- Front door of a delivery robot's upper compartment. It slides 284 mm down to open and forms part of the visible skin.
- Datum: x from the centreline, y aft from the wheel axle, z from the floor; door shut.
- Skin to continue: 404 wide, front at y −243 with a crown of R2500, corners R60. Side panels begin at y −178.
- Cap above: edge at z 941 in front, falling to 924 at the sides between y −224 and −204.
- Opening to cover: z 608 to 930. The lower door's top is at z 590 and must be overlapped.
- The lower door passes behind, its front at y −228.
- Fixed sill below both doors: top at z 284. The open door must stay clear of it.
- Two steel brackets, front faces at y −230.7, M3 screws at x ±132, z 621, 751 and 881.
- A fixed plate lies behind the top at z 936; fingers must not be caught under it.
- Drive force: 70 N at most. 3,000 a year.

The door must match a curved skin and stay light, so it is a 3 mm ABS moulding, ribbed behind. It runs from z 570 to 939. That overlaps the lower door by 20 mm and leaves 2 mm under the cap, whose falling edge the top follows. Open, its lower edge is at z 286, 2 mm above the sill, so it can't reach further down.

The sides wrap back to y −180. There the R60 corner has not quite turned parallel to the mould's pull, so the edge keeps about 1 degree of draft.

The lower door limits the depth behind. The ribs, 1.6 mm thick, end at y −231.7 and clear it by 3.7 mm. Four run across and three upright. The top one sits at z 907, 28 mm under the fixed plate, so it does not close on fingers as the door rises.

Six 8 mm bosses meet the brackets. Their 4 mm holes take M3 inserts, because screws cut straight into ABS would wear with refitting.

CAD program (build123d, mm):

```python
"""Upper door."""

import math
from build123d import *

SIDES = (-1, 1)
RIGHT = (1, 0, 0)
FORE = (0, -1, 0)
AFT = (0, 1, 0)
CUT = Mode.SUBTRACT
WIDTH = 420
HEIGHT = 1000
WALL = 3
RIB = 1.6
DRAFT = 0.6
CROWN_R, CORNER_R, CORNER_X = 2500, 60, 142
TOWER_Y = 243
SILL_Z = 284
DOOR_SEAM_Y = -179
CAP_Z = 924
BROW_Z = 941
BROW_Y = (-224, -204)  # the cap's edge falls from the brow to the side seam between these
TRAVEL = {"lower": 296, "upper": 284}
DOOR_Z = {"lower": (SILL_Z + 2, 590), "upper": (SILL_Z + 2 + TRAVEL["upper"], BROW_Z - 2)}
DOOR_Y = {"lower": 228, "upper": TOWER_Y}
DOOR_R = {"lower": 49, "upper": CORNER_R}
DOOR_EDGE_Y = {"lower": DOOR_SEAM_Y - WALL - 1.5, "upper": DOOR_SEAM_Y - 1}
DOOR_BOSS_X, DOOR_BOSS = 132, 12.3  # the boss's face lies this far behind the door's crown
DOOR_RIB_ENDS = {"lower": (6, 6), "upper": (6, 32)}  # the upper door's top rib stops a hand's thickness under the head plate
BRACKET_H = {"lower": 216, "upper": 288}
CARRIAGE_Z = {"lower": 430, "upper": 751}


def slope(degrees):
    return math.tan(math.radians(degrees))


def both_sides(points):
    return [(s * x, *rest) for s in SIDES for x, *rest in points]


def facing(at, way, x_dir=None):
    """A place whose z axis points that way."""
    return Plane(at, x_dir=x_dir or (AFT if way[0] else RIGHT), z_dir=way).location


def rods(points, way, d, length, mode=Mode.ADD, draft=0):
    """Round bars from these points; with draft they grow along the way."""
    with Locations(*[facing(p, way) for p in points]):
        if draft:
            Cone(d / 2, d / 2 + length * slope(draft), length, align=(None, None, Align.MIN), mode=mode)
        else:
            Cylinder(d / 2, length, align=(None, None, Align.MIN), mode=mode)


def holes(points, way, d, depth, draft=0):
    rods(points, way, d, depth, CUT, draft)


def ribs(rows, way, length, mode=Mode.ADD):
    """Drafted ribs, each (middle of its tip, width, height), that grow along the way."""
    for at, w, h in rows:
        extrude(Face.make_rect(w, h, Plane(facing(at, way))), amount=length, taper=-DRAFT, mode=mode)


def outline(points, radii=None):
    """A polygon; radii rounds the corners that it names by their number."""
    with BuildSketch() as shape:
        Polygon(*points, align=None)
        for k, r in (radii or {}).items():
            fillet(shape.vertices().sort_by_distance((*points[k], 0))[0], r)
    face = shape.face()
    return face if face.normal_at().Z > 0 else -face


def plan(half_depth, corner=CORNER_R, inset=0, half_width=None):
    """The robot from above: crowned ends and round corners; the sides are straight, or swell to half_width."""
    lean = math.asin(CORNER_X / (CROWN_R - corner))
    centre_y = half_depth - CROWN_R + (CROWN_R - corner) * math.cos(lean)
    swell = 2 * math.atan((half_width - CORNER_X - corner) / centre_y) - math.radians(DRAFT) if half_width else 0
    arc = [(CORNER_X + (corner - inset) * math.cos(a), centre_y + (corner - inset) * math.sin(a)) for a in (swell, math.pi / 4, math.pi / 2 - lean)]
    with BuildSketch() as shape:
        with BuildLine():
            for i in SIDES:
                ThreePointArc((-arc[2][0], i * arc[2][1]), (0, i * (half_depth - inset)), (arc[2][0], i * arc[2][1]))
                for j in SIDES:
                    ThreePointArc(*[(i * x, j * y) for x, y in arc])
                    if half_width:
                        TangentArc((i * arc[0][0], j * arc[0][1]), (i * (half_width - inset), 0), tangent=(i * math.sin(swell), -j * math.cos(swell)))
                if not half_width:
                    Line((i * arc[0][0], -arc[0][1]), (i * arc[0][0], arc[0][1]))
        make_face()
    face = shape.face()
    return face if face.normal_at().Z > 0 else -face


def column(face, z0, z1):
    return Solid.extrude(Pos(0, 0, z0) * face, (0, 0, z1 - z0))


def across(face, half=WIDTH):
    """A side view (y, z) drawn through the whole width."""
    return Solid.extrude(Plane.YZ.offset(-half) * face, (2 * half, 0, 0))


def tower_body(inset=0, door="upper"):
    return column(plan(DOOR_Y[door], DOOR_R[door], inset), 0, HEIGHT + 50)


def door_bosses(door):
    reach = BRACKET_H[door] / 2 - 14
    return both_sides([(DOOR_BOSS_X, DOOR_BOSS - DOOR_Y[door], CARRIAGE_Z[door] + k * reach) for k in (-1, 0, 1)])


door = "upper"

(z0, z1), edge, face = DOOR_Z[door], DOOR_EDGE_Y[door], -DOOR_Y[door] - 1
lean, tip = (edge - face) * slope(DRAFT), face + DOOR_BOSS
low, high = z0 + DOOR_RIB_ENDS[door][0], z1 - DOOR_RIB_ENDS[door][1]
if door == "upper":
    side = outline([(face, z0), (edge, z0 + lean), (edge, CAP_Z - 2), (BROW_Y[1] - 1, CAP_Z - 1.7), (BROW_Y[0] - 1, z1 - 0.3), (face, z1)], {3: 8, 4: 14})
else:
    side = outline([(face, z0), (edge, z0 + lean), (edge, z1 - lean), (face, z1)])
with BuildPart() as panel:
    add(across(side))
    add(tower_body(WALL, door), mode=CUT)
    ribs([((0, tip, low + k * (high - low) / 3), WIDTH, RIB) for k in range(4)], FORE, 11)
    ribs([((x, tip - 0.5, (low + high) / 2), RIB, high - low) for x in (-100, 0, 100)], FORE, 11)
    rods(door_bosses(door), FORE, 8, 11, draft=1)
    add(tower_body(0, door), mode=Mode.INTERSECT)
    holes(door_bosses(door), FORE, 4, 6)

result = panel.part
```
